Needed: 3,000 covers a year for the encoder at the rear of a servo motor. The cover protects it from dust and coolant jets (IP65) and holds its cable receptacle. z runs rearward from the joint face; the shaft axis is the centre.

- Housing in front: spigot 71.94 diameter, 2.5 high; an O-ring groove round it from 72 to 76.2; M4 threads, 6.1 deep, on a 68 square.
- Inside: encoder, cap and looped wires fill diameter 55 up to z 36. The wires rise to the receptacle.
- Receptacle on top: flange 38.1 square, seat 57 above the axis, centre at z 20. Its shell is 28.6 across and reaches 8 below its flange; M3 screws on a 29.4 square.
- The rear end may reach z 45.
- The screws must be reached from behind.

A thin shell with a tower suits pressure die casting in A380, with one slide for the tower. The round part is 75 mm across and 39.5 long, with walls of about 2.2 mm and draft inside and out. Its end wall leaves 1.3 mm behind the wires.

The O-ring groove reaches 76.2 mm, beyond the round part, so a foot 82 mm square gives the ring a full face and carries the four screws. The ears are 5 mm thick: an M4 × 10 then has 5 mm of thread. The two upper heads sit in 7.6 mm bores. A milled bore of 72, 3 deep, centres the cover on the spigot without touching its end. Eight blind cores thin the foot.

In the tower a cross-shaped core leaves four corner columns for blind M3 threads, and its arms open the middle for shell and wires.

The part in build123d (millimetres):

```python
"""Encoder cover."""

from functools import cache
from math import radians, tan
from build123d import *

COVER_X = 195.5
END_X = 235
SIGNAL_X = 215.5
COVER_STOCK = 0.6
DRAFT = 1
CORE_DRAFT = 2
LEAD_IN = 0.5
PITCH = {2: 0.4, 3: 0.5, 4: 0.7, 5: 0.8, 6: 1, 8: 1.25}
TAP_DRILL = {2: 1.6, 3: 2.5, 4: 3.3, 5: 4.2, 6: 5, 8: 6.8}
CLEARANCE = {2: 2.2, 3: 3.4, 4: 4.5, 5: 5.5, 6: 6.6, 8: 9}
DRILL_POINT, TAP_RUN_OUT = 140, 3  # degrees; pitches
SPIGOT_H = 2.5
COVER_SPIGOT_D = 72
COLUMN_W = 6.4
COLUMN_R = 3
GASKET_SET = 0.8
COVER_L, COVER_D, COVER_EDGE_R = END_X - COVER_X, 75, 1.5
FOOT_W, FOOT_H, FOOT_FLAT, EAR_R, EAR_BOSS_H = 82, 15.5, 55, 7, 17.5
EAR_T, EAR_BORE_D, COVER_WALL = 5, 7.6, 2.2
TOWER_W, TOWER_L, TOWER_TOP = 40, 39, 57
TOWER_ROOM, FOOT_CORE_D, FOOT_CORE_H, FOOT_CORE_AT = 33, 4.4, 12, (23.2, 35.8)
SIGNAL = dict(name="receptacle MS3102A20-29P, 17 contacts size 16, 13 A", x=SIGNAL_X, seat=TOWER_TOP + GASKET_SET, top=80.5,
              thread=31.8, pitch=25.4 / 18, bore=27, flange=38.1, thick=3.2, holes=29.4, hole=3.2, rear=28.6, pin=1.6, rings=[(0, 1, 0), (4.6, 5, 0), (9.3, 11, 0)])
RECEPTACLE_THREAD = 6.5


def square(pitch):
    return [(i * pitch / 2, j * pitch / 2) for i, j in ((1, 1), (-1, 1), (-1, -1), (1, -1))]


def slope(height, angle=CORE_DRAFT):
    return height * tan(radians(angle))


def section(points, rounds=(), radius=2):
    """A half section of (radius, z) points, to revolve about Z; the corners listed in rounds are filleted."""
    with BuildSketch(Plane.XZ) as sketch:
        Polygon(*points, align=None)
        if rounds:
            fillet([sketch.vertices().sort_by_distance((*points[k], 0))[0] for k in rounds], radius)
    return sketch.sketch


def all_beyond(line, z):
    """The half section of all that lies between a machined line and the plane z."""
    return section([*line, (line[-1][0], z), (line[0][0], z)])


def drill_depth(d, thread):
    return thread + TAP_RUN_OUT * PITCH[d]


@cache
def tapped_hole(d, thread):
    """A blind tapped hole below the origin, with its run-out and drill point."""
    r, deep = TAP_DRILL[d] / 2, drill_depth(d, thread)
    with BuildPart() as hole:
        revolve(section([(0, 0), (0, -deep - r / tan(radians(DRILL_POINT / 2))), (r, -deep), (r, -thread), (d / 2, -thread), (d / 2, 0)]), Axis.Z)
    return hole.part


def top_plane(height, z=0.0):
    """A plane over the axis of a piece on the shaft's axis; its normal points up and its x to the rear."""
    return Plane((0, height, z), x_dir=(0, 0, 1), z_dir=(0, 1, 0))


def discs(z, d, centres):
    with BuildSketch(Plane.XY.offset(z)) as sketch:
        with Locations(*centres):
            Circle(d / 2)
    return sketch.sketch


COVER_PITCH = FOOT_W - 2 * EAR_R
COVER_SEAT = [(COVER_SPIGOT_D / 2 + LEAD_IN / 2, 0), (COVER_SPIGOT_D / 2, LEAD_IN / 2), (COVER_SPIGOT_D / 2, SPIGOT_H + 0.5), (COVER_SPIGOT_D / 2 - 2, SPIGOT_H + 0.5)]
FOOT_CORES = [(i * x, j * y) for x, y in (FOOT_CORE_AT, FOOT_CORE_AT[::-1]) for i, j in square(2)]


def tower_core():
    """The room in the tower, between four columns for the receptacle's screws."""
    with BuildPart() as core:
        with BuildSketch(top_plane(TOWER_TOP, SIGNAL_X - COVER_X)) as sketch:
            Rectangle(TOWER_ROOM, SIGNAL["holes"] - COLUMN_W)
            Rectangle(SIGNAL["holes"] - COLUMN_W, TOWER_ROOM)
            fillet(sketch.vertices().sort_by_distance((0, 0, 0))[:4], COLUMN_R)
            fillet(sketch.vertices().sort_by_distance((0, 0, 0))[-8:], 1.5)
        extrude(amount=-TOWER_TOP / 2, taper=1.5 * DRAFT)
    return core.part


@cache
def cover_casting():
    room, inside = COVER_SPIGOT_D / 2 - COVER_STOCK / 2, COVER_L - COVER_WALL
    with BuildPart() as part:
        revolve(section([(0, -COVER_STOCK), (COVER_D / 2 + slope(FOOT_H, DRAFT), -COVER_STOCK), (COVER_D / 2 - slope(COVER_L - FOOT_H, DRAFT), COVER_L), (0, COVER_L)], (2,), COVER_EDGE_R), Axis.Z)
        # square foot: relieved at the lower corners for its screws, with sunk bosses at the upper ones
        with BuildSketch(Plane.XY.offset(-COVER_STOCK)):
            RectangleRounded(FOOT_W, FOOT_W, EAR_R)
        extrude(amount=FOOT_H + COVER_STOCK, taper=1.5 * DRAFT)
        with BuildSketch(Plane.XY.offset(EAR_T)):
            with Locations(*square(FOOT_FLAT + FOOT_W / 2)[2:]):
                RectangleRounded(FOOT_W / 2, FOOT_W / 2, EAR_R)
        extrude(amount=FOOT_H, taper=-CORE_DRAFT, mode=Mode.SUBTRACT)
        upper = square(COVER_PITCH)[:2]
        extrude(discs(FOOT_H, 2 * EAR_R - 1, upper), EAR_BOSS_H - FOOT_H, taper=CORE_DRAFT)
        fillet(part.edges().filter_by_position(Axis.Z, EAR_BOSS_H - 0.1, EAR_BOSS_H + 0.1), COVER_EDGE_R)
        extrude(discs(EAR_T, EAR_BORE_D, upper), EAR_BOSS_H, taper=-CORE_DRAFT, mode=Mode.SUBTRACT)
        # tower for the receptacle
        with BuildSketch(Plane.XY.offset(-COVER_STOCK)):
            with Locations((0, TOWER_TOP)):
                Rectangle(TOWER_W + 1, TOWER_TOP)
        extrude(amount=TOWER_L + COVER_STOCK, taper=0.8 * DRAFT)
        split(bisect_by=top_plane(TOWER_TOP), keep=Keep.BOTTOM)
        revolve(section([(0, -COVER_STOCK), (room, -COVER_STOCK), (room - slope(inside, 1.5), inside), (0, inside)], (2,), 1.5), Axis.Z, mode=Mode.SUBTRACT)
        add(tower_core(), mode=Mode.SUBTRACT)
        extrude(discs(-COVER_STOCK, FOOT_CORE_D, FOOT_CORES), FOOT_CORE_H, taper=1.5 * CORE_DRAFT, mode=Mode.SUBTRACT)
    return part.part


with BuildPart() as part:
    add(cover_casting())
    revolve(all_beyond([(FOOT_W, 0), *COVER_SEAT, (0, COVER_SEAT[-1][1])], -EAR_T), Axis.Z, mode=Mode.SUBTRACT)
    with Locations(*square(COVER_PITCH)):
        Hole(CLEARANCE[4] / 2)
    with Locations(top_plane(TOWER_TOP, SIGNAL_X - COVER_X)), Locations(*square(SIGNAL["holes"])):
        add(tapped_hole(3, RECEPTACLE_THREAD), mode=Mode.SUBTRACT)

result = part.part
```
